A wheel slides onto the flattened end of its axle and needs something to keep it there. Design that end piece.

- Wheel hub: flat face, 18 mm diameter, with a 5 × 6.2 mm slot through its middle.
- Axle: ends 0.2 mm below the hub's face and has an M3 thread 9 mm deep on its axis. The hub must be clamped against a shoulder further in, whose face is 7.4 mm across.
- Sideways load when the carriage skids round: 180 N on the wheel × 0.75 friction = 135 N.
- Nothing should stand proud that could catch on furniture or cables.
- Wheels come off for belt changes, with a hex key only.
- Dry rooms; 27 a year.

Because the axle stops 0.2 mm short, a plain disc bears on the hub and not on the axle, so one M3 screw clamps the wheel against its shoulder.

The disc is 14 mm across. That covers the 6.2 mm slot with almost 4 mm to spare on each side, and stays inside the 18 mm hub. At 2.5 mm thick it takes the whole countersunk head and keeps 0.8 mm of straight 3.4 mm bore beneath it. The outer edge has a 1 mm chamfer, so nothing catches.

The piece is turned from C360 brass bar, countersunk and parted off in one chucking. Free-cutting brass leaves a clean edge and needs no coating indoors. The 135 N side load acts at the tyre, 50 mm from the axis. Even if the screw alone stopped the wheel tipping, the hub would pivot on the edge of the axle's shoulder, 3.7 mm from the axis, and the screw would carry about 6,750 / 3.7 + 135 = 1,960 N. That is 390 MPa on its 5.03 mm², which an M3 of class 8.8 bears: it yields at 640 MPa, and a countersunk head is good for 80% of that.

The part in CadQuery (millimetres):

```python
"""Hub cap."""

import cadquery as cq

clearance = {2: 2.4, 3: 3.4, 4: 4.5, 5: 5.5, 6: 6.6}
sink_ratio = 2.24  # ISO 10642 head
cap_d, cap_t = 14, 2.5

result = (
    cq.Workplane("XY")
    .circle(cap_d / 2)
    .extrude(cap_t)
    .faces(">Z")
    .edges()
    .chamfer(1)
    .faces(">Z")
    .workplane(origin=(0, 0, cap_t))
    .cskHole(clearance[3], sink_ratio * 3, 90)
)
```
